Background: in a wafer grinder, a small air cylinder lifts a dressing stone against the spinning wheel, amid water and grit. The part must carry the stone and shield the cylinder's rods, guides and switches.

Requirements, with heights from the cylinder's foot:

- The cylinder's moving plate is 81 x 30. Its top is at 73 when down and at 93 when up. It has two M5 threads, 28 apart on the long axis.
- The fixed body is 83 x 36 and ends at 57. The shield must overlap it in both positions.
- The cylinder's foot and air line rise to 19 and must stay clear.
- The stone, 56 across on a flat steel back, sits on top. Its screws go into the plate's threads, and no water may pass beneath it.
- Force: 157 N upward, and about a third of that sideways from the wheel.
- Room in plan: 110 x 56, centred on the cylinder.
- Quantity: 60 a year.

The rods stay dry only if the cover is watertight and still overlaps the body when raised. I therefore mill it as one deep cap from 304 flat bar. A drawn cap would need a die, which 60 a year don't repay.

The skirt hangs 46 below the plate's top. Down, it ends at 27, which is 8 above the air line. Up, it ends at 47 and still overlaps the body by 10.

The cap doesn't shield the switches. They sit beside the piston, which runs between 12 and 42, so the raised skirt ends 5 above them. Even a skirt down to the air line would miss the lower one, so I've asked the cylinder's designer for switches to IP67, which bear the water and grit uncovered.

Inside it measures 89 x 42, which leaves 3 along each side of the body. The inner corners have a radius of 8.5, so a cutter of 16 can reach the full depth. The walls are 2.5 thick.

The top is 2 thick. It lies flat on the cylinder's plate, so the 157 N pass straight through it in compression. Two holes of 5.5 let the stone's screws reach the threads below, and the stone is bedded in sealant over them.

CAD program (CadQuery, mm):

```python
"""Dresser cap."""

import cadquery as cq

CLEAR = {3: 3.4, 4: 4.5, 5: 5.5, 6: 6.6, 8: 9, 10: 11, 12: 13.5, 16: 17.5}

GUIDED = 53

DRESS_LIFT = 20
DRESSER_CAP = (94, 47, 46)
DRESSER_CAP_T = 2

(long, wide, skirt), seat, wall = DRESSER_CAP, DRESS_LIFT + GUIDED, 2.5

pocket = (
    cq.Workplane("XY", origin=(0, 0, seat - skirt))
    .rect(long - 2 * wall, wide - 2 * wall)
    .extrude(skirt)
    .edges("|Z")
    .fillet(8.5)
)

result = (
    cq.Workplane("XY", origin=(0, 0, seat - skirt))
    .rect(long, wide)
    .extrude(skirt + DRESSER_CAP_T)
    .edges("|Z")
    .fillet(8.5 + wall)
    .cut(pocket)
    .faces(">Z")
    .workplane(origin=(0, 0, seat + DRESSER_CAP_T))
    .pushPoints([(-14, 0), (14, 0)])
    .hole(CLEAR[5])
)
```
